- Drives a robot's forearm roll gear from a servo further back: 5.8 N m at peak, up to 4,750 rpm.
- Datum: the shaft's front end; all distances run rearward.
- 0 to 28: pinion, bore 15, pitch radius 13.5, teeth on the first 16. Its hub has a reamed 4 mm cross hole at 21.5.
- 28 to 37: ball bearing 15 × 32 × 9, fixed in the housing.
- 38 to 42: lip seal for an 18 mm shaft, with grease in front of it.
- 268 to 273: ball bearing 15 × 24 × 5, free to float in its seat; then a 3 mm spacer.
- From 276: clamp coupling, bore 15, 30 deep.
- The shaft is pushed in from the front, through the seal, tail first.
- 150 a year.

Bar of C45, induction-hardened and ground to 18 mm, is the starting point: the seal runs directly on that surface, so the long middle needs no further work. Both ends are turned and ground to 15 mm for pinion, bearings and coupling.

The steps do the locating. The pinion holds the front bearing against the shoulder at 37; the coupling, through its spacer, holds the rear one against the shoulder at 268. Since the rear bearing floats, heat cannot jam the pair.

A 3 mm cone before the rear shoulder brings 18 down to 16.6, so the seal's lip opens gently as the shaft goes in.

A reamed 4 mm hole at 21.5 takes the pinion's pin. At peak each shear plane carries 5,800 / 15 = 387 N, about 31 MPa. The shaft is 304 long, which leaves 28 mm in the coupling.

CAD program (CadQuery, mm):

```python
"""Roll shaft. The pinion holds the front bearing against one shoulder, the coupling the rear one against the other."""

import cadquery as cq

LEAD = 0.8                                   # lead-in chamfer of seats
ROLL_GEAR_Z1 = 33
ROLL_SPUR_Z = 77                             # the wheel's seat above the reducer's output face
SHAFT_SEAL = (18, 26, 4)
NECK_X = -305
BULKHEAD = (-234, -217)
TAIL_BEARING = (15, 24, 5)
TAIL_FACE = 11
FORE_REAR = NECK_X - ROLL_GEAR_Z1

ROLL_PIN, ROLL_PIN_Z = 4, 21.5               # cross pin of the roll pinion
ROLL_SHAFT, ROLL_SHAFT_L, ROLL_SHAFT_FRONT = 15, 304, FORE_REAR + ROLL_SPUR_Z - 1
ROLL_SHOULDERS = (BULKHEAD[0] + 9 - ROLL_SHAFT_FRONT, TAIL_FACE - TAIL_BEARING[2] - ROLL_SHAFT_FRONT)       # the rear one has a cone that opens the seal's lip
ROLL_SHAFT_PROFILE = [
    (0, 0),
    (ROLL_SHAFT / 2 - LEAD, 0),
    (ROLL_SHAFT / 2, LEAD),
    (ROLL_SHAFT / 2, ROLL_SHOULDERS[0]),
    (SHAFT_SEAL[0] / 2, ROLL_SHOULDERS[0]),
    (SHAFT_SEAL[0] / 2, ROLL_SHOULDERS[1] - 3),
    (SHAFT_SEAL[0] / 2 - 0.7, ROLL_SHOULDERS[1]),
    (ROLL_SHAFT / 2, ROLL_SHOULDERS[1]),
    (ROLL_SHAFT / 2, ROLL_SHAFT_L - LEAD),
    (ROLL_SHAFT / 2 - LEAD, ROLL_SHAFT_L),
    (0, ROLL_SHAFT_L),
]

shaft = cq.Workplane("XZ").polyline(ROLL_SHAFT_PROFILE).close().revolve(360, (0, 0, 0), (0, 1, 0))
pin_hole = cq.Workplane("YZ").center(0, ROLL_PIN_Z).circle(ROLL_PIN / 2).extrude(8, both=True)

result = shaft.cut(pin_hole)
```
